- Hangs a forward-looking depth camera under the front edge of a robot's deck. 150 a year.
- Datum: middle of the camera's back; x runs rearward, y across, z up.
- The camera sits in a yoke 66 mm wide outside, with M3 threads in both cheeks at x = 12 and 22, z = 0.
- The deck's underside is at z = 10 and its front edge at x = 32. M4 threads at x = 40, y = ±24.
- Below, a sloping cover plate rises from z = -33 at x = 15 to z = -19 at x = 50.
- The camera must look level without adjustment. Camera and yoke weigh about 0.15 kg; the robot shakes them on door sills.

Two points fix the direction of view: the deck's flat underside, and a pair of screws in each cheek. A bent U of 2 mm S355 links them. Its web lies against the deck, and its cheeks stand 66.5 mm apart inside, to take the yoke between them. At 66 mm they would leave no room for the paint on fork and yoke, about 0.3 mm over the four faces. The screws draw in the 0.2 mm that remains. Two screws a side, 10 mm apart, hold the camera level to 0.6° with no setting. With 3.4 mm holes in both cheeks they wouldn't: each M3 screw could shift 0.2 mm up or down in its hole, and 0.4 mm over 10 mm is 2.3° of tilt. So the two holes in the cheek at +y are 3.1 mm, and a drill of that size clears them after painting, as the paint would close them on the screws. The other cheek keeps 3.4 mm, so that all four screws still enter.

The web is only 18 mm deep, from the deck's edge back past the two 4.5 mm holes. Forward of it only the cheeks go on, to x = 4.

The cheeks reach down to z = -26 in front and rise to -15 at the rear, so they keep about 4 mm or more from the sloping plate. Laser cutting gives this outline for nothing, and two bends finish the part.

The model, in CadQuery:

```python
"""Nose fork. In its camera's frame."""

import cadquery as cq

PLATE = 3
PANEL = 2
FRAME_Z = 151
TOP_Z = FRAME_Z + PLATE
PROFILE_H = 15
DECK_Z = TOP_Z + PROFILE_H
NOSE_X = -334
LOW_CAMERA = (-366, 159)
YOKE_HALF, YOKE_SCREWS = 33, (12, 22)
PAINT_GAP = 0.25  # each side, for the paint on fork and yoke
NOSE_SCREWS = [(-326, -24), (-326, 24)]


def bent(half, top, r):
    """A block from z = -26 to the top, with its upper long edges rounded."""
    return (
        cq.Workplane("XY", origin=(4, 0, -26))
        .box(nose + 14, 2 * half, top + 26, centered=(False, True, False))
        .edges("|X and >Z")
        .fillet(r)
    )


def corner(x, z):
    return cq.selectors.NearestToPointSelector((x, 0, z))


top, nose, half = DECK_Z - LOW_CAMERA[1], NOSE_X - LOW_CAMERA[0], YOKE_HALF + PAINT_GAP + PANEL

side = (
    cq.Workplane("XZ")
    .polyline([(4, -26), (nose + 18, -15), (nose + 18, 12), (nose, 12), (nose, 5.5), (4, 5.5)])
    .close()
    .extrude(40, both=True)
    .edges(corner(4, -26)).fillet(5)
    .edges(corner(nose + 18, -15)).fillet(3)
    .edges(corner(4, 5.5)).fillet(4)
)

nose_holes = (
    cq.Workplane("XY", origin=(-LOW_CAMERA[0], 0, top - PANEL))
    .pushPoints(NOSE_SCREWS)
    .circle(4.5 / 2)
    .extrude(PANEL)
)

yoke_screws = cq.Workplane("XZ").pushPoints([(x, 0) for x in YOKE_SCREWS])

result = (
    bent(half, top, 2 * PANEL)
    .cut(bent(half - PANEL, top - PANEL, PANEL))
    .intersect(side)
    .cut(nose_holes)
    .cut(yoke_screws.circle(3.1 / 2).extrude(-40))  # these hold the camera level: drilled clear of paint
    .cut(yoke_screws.circle(3.4 / 2).extrude(40))
)
```
